Four folding arms on a drone each snap open and shut by a face cam. You design the piece that a spring pushes against that cam.

It slides in a moulded plastic socket. At the tightest point the bore is 11.3 mm, with two opposite slots 2.7 mm wide that reach 6.4 mm from the axis. A 6 mm spindle runs through the middle. The cam is 11 mm across, with two lobes, ramps of 1.8 mm per radian and 2.75 mm from valley to crest. The spring is 10.4 mm across and pushes with 100 N at rest, up to 175 N at the crest.

The piece must pass 0.27 N m to the socket at rest and, as the spring's push grows, up to 0.27 × 175/100 ≈ 0.47 N m near the crest, and turn in it by clearly less than 5°, or the cam loses its pull at the stop. Greased, hand-operated. 400,000 a year.

Up to 175 N rubs along two short lines, so plastic would wear. At 400,000 a year, hardened 420 steel by metal injection moulding gives the shape without milling.

- **Body:** a disc 11.1 mm across and 2.2 mm thick, flat below for the spring, with a 6.2 mm hole for the spindle.
- **Ribs:** one on each side of the hole, 2.8 mm high, so the disc stays clear of the 2.75 mm crest. Their noses are rounded to about 0.8 mm to ride over it.
- **Ears:** 2.5 mm wide and reaching 6.35 mm. In the slots they allow about 1° of turn each way. Near the crest the torque puts 0.47/(2 × 0.006) ≈ 39 N on each.
- **Flat:** one side of the rim is cut back to 5.2 mm from the axis. The gate stands there, so its stub can't scrape the socket.

The part in CadQuery (millimetres):

```python
"""Cam follower. Slides in the socket, with its ears in the slots; its two ribs ride on the cam. z = 0 is the spring's seat."""

import cadquery as cq

SPINDLE_HOLE = 6.2
FOLLOWER_D, FOLLOWER_T, RIB_H, RIB_R = 11.1, 2.2, 2.8, 0.8
FOLLOWER_FLAT = 5.2  # the gate stands on this flat, so that its vestige clears the socket
FOLLOWER_EAR = (2.5, 6.35, 0.3)  # the ears key it so closely that its ribs stay on the ramps when a rear arm is at its stop

top = FOLLOWER_T + RIB_H
width, reach, r = FOLLOWER_EAR

ears = (
    cq.Workplane("XY")
    .placeSketch(cq.Sketch().rect(2 * reach, width).vertices().fillet(r))
    .extrude(FOLLOWER_T, taper=0.5)
)
flat = (
    cq.Workplane("XY")
    .center(0, (FOLLOWER_FLAT - FOLLOWER_D) / 2)
    .rect(2 * FOLLOWER_D, FOLLOWER_FLAT + FOLLOWER_D)
    .extrude(FOLLOWER_T, taper=0.5)
)
part = cq.Workplane("XY").circle(FOLLOWER_D / 2).extrude(FOLLOWER_T, taper=0.5).union(ears).intersect(flat)

rib = (
    cq.Workplane("YZ")
    .polyline([(-1.25, FOLLOWER_T - 0.1), (1.25, FOLLOWER_T - 0.1), (0.69, top), (-0.69, top)])
    .close()
    .extrude(6, both=True)
    .edges("|X and >Z")
    .fillet(RIB_R - 0.02)
    .intersect(cq.Workplane("XY").circle((FOLLOWER_D - 0.3) / 2).extrude(6, taper=1))
)
spindle_hole = cq.Workplane("XY", origin=(0, 0, -0.5)).circle(SPINDLE_HOLE / 2).extrude(6.5, taper=-0.5)

result = part.union(rib).cut(spindle_hole)
```
